This block carries the fixed end of a drive spring in a hand-operated switch, and rocks through 40 degrees as the crank swings. The spring's rod slides through it.

The datum is the rod's middle plane, measured along the rocking axis. The plastic case has a 4.6 mm bearing on each side: from 5.8 to 8.2 mm behind, and from 7.4 to 10.1 mm in front, where it is blind. The case's halves close round both bearings from the sides. The rod is 1.52 mm thick and 6 wide, and moves 6 mm lengthwise. The spring is 11 mm across, and its end sits 2.3 mm from the rocking axis. It pushes with up to 232 N.

A spring pin, 2 mm thick and 12 long, has to cross the rod's slot on the rocking axis, so that rod, spring and block form one unit before assembly.

Allow for 20,000 operations in a greased, closed case. There are two in each switch and we make 30,000 switches, so 60,000 a year.

Two journals, a flat seat and a slot make a small shape that would take several cuts from bar, so I cast it in zinc. It parts through the journals, and a core forms the slot.

The body is about 11 mm square, to back nearly the whole end coil, and 4.6 mm thick. That puts the seat 2.3 mm from the axis, just above the 2.2 mm radius of the journals, so it stays flat. The journals are 4.4 mm thick in 4.6 mm bearings.

The slot is 2.0 x 6.5 mm at its mouth and narrows by 2 degrees a side, which leaves the rod just under 0.2 mm at the tight end. It is also the weakest place. With the load taken at the middle, the bending moment is 0.9 Nm on 4.5 x 4.6² / 6 = 16 mm³, or about 57 MPa.

The pin's hole is drilled, since a pressed pin wants parallel sides. It enters through the end of the rear journal and stops 12.5 mm in, so the pin is held on both sides of the rod.

The model, in OpenSCAD:

```openscad
// Spring pivot.

$fn = 96;

DRAFT = 2;
PLAY = 0.2;
STEEL = 1.52;
GEAR_BACK = 14;
ARM_BACK = 17;
ARM_FRONT = 21.6;
PIVOT_R = 2.2;
PIVOT_END = 32.5;
KEEPER_R = 1;
KEEPER_LENGTH = 12;
ROD_X = ARM_FRONT + PLAY + STEEL / 2;
ROD_WIDTH = 6;
PIVOT_SEAT = 2.3;
PIVOT_BACK = GEAR_BACK + 2 * PLAY - ROD_X;
DRIVE_SPRING_WIDTH = 11;
CORNER_R = 1;
eps = 0.01;

// A block widest at z = 0, narrowing by the mould's draft towards both faces.
module drafted_block(size, height, r) {
    hull()
        for (x = [-1, 1], y = [-1, 1], side = [0, 1])
            translate([x * (size.x / 2 - r), y * (size.y / 2 - r), 0])
                mirror([0, 0, side])
                    cylinder(h = height, r1 = r, r2 = r - height * tan(DRAFT));
}

// A through slot of the given size at z = top, narrowing downwards by the draft.
module drafted_slot(size, top, depth) {
    upper = size + 2 * eps * tan(DRAFT) * [1, 1];
    lower = size - 2 * (depth + eps) * tan(DRAFT) * [1, 1];
    translate([0, 0, top - depth - eps])
        linear_extrude(height = depth + 2 * eps,
                       scale = [upper.x / lower.x, upper.y / lower.y])
            square(lower, center = true);
}

module pivot_casting() {  // rocks about its X axis; the rod runs through it along Z
    difference() {
        union() {
            drafted_block([2 * (ROD_X - ARM_BACK), DRIVE_SPRING_WIDTH], PIVOT_SEAT, CORNER_R);
            translate([PIVOT_BACK, 0, 0])
                rotate([0, 90, 0])
                    cylinder(h = PIVOT_END - ROD_X - PIVOT_BACK, r = PIVOT_R);
        }
        drafted_slot([STEEL + 0.5, ROD_WIDTH + 0.5], PIVOT_SEAT, 2 * PIVOT_SEAT);
    }
}

module keeper_hole() {  // drilled hole for the keeper pin
    end = KEEPER_LENGTH + 0.5;
    translate([PIVOT_BACK, 0, 0])
        rotate([0, 90, 0])
            rotate_extrude()
                polygon([[0, -eps], [KEEPER_R, -eps], [KEEPER_R, end], [0, end + 0.6 * KEEPER_R]]);
}

difference() {
    pivot_casting();
    keeper_hole();
}
```
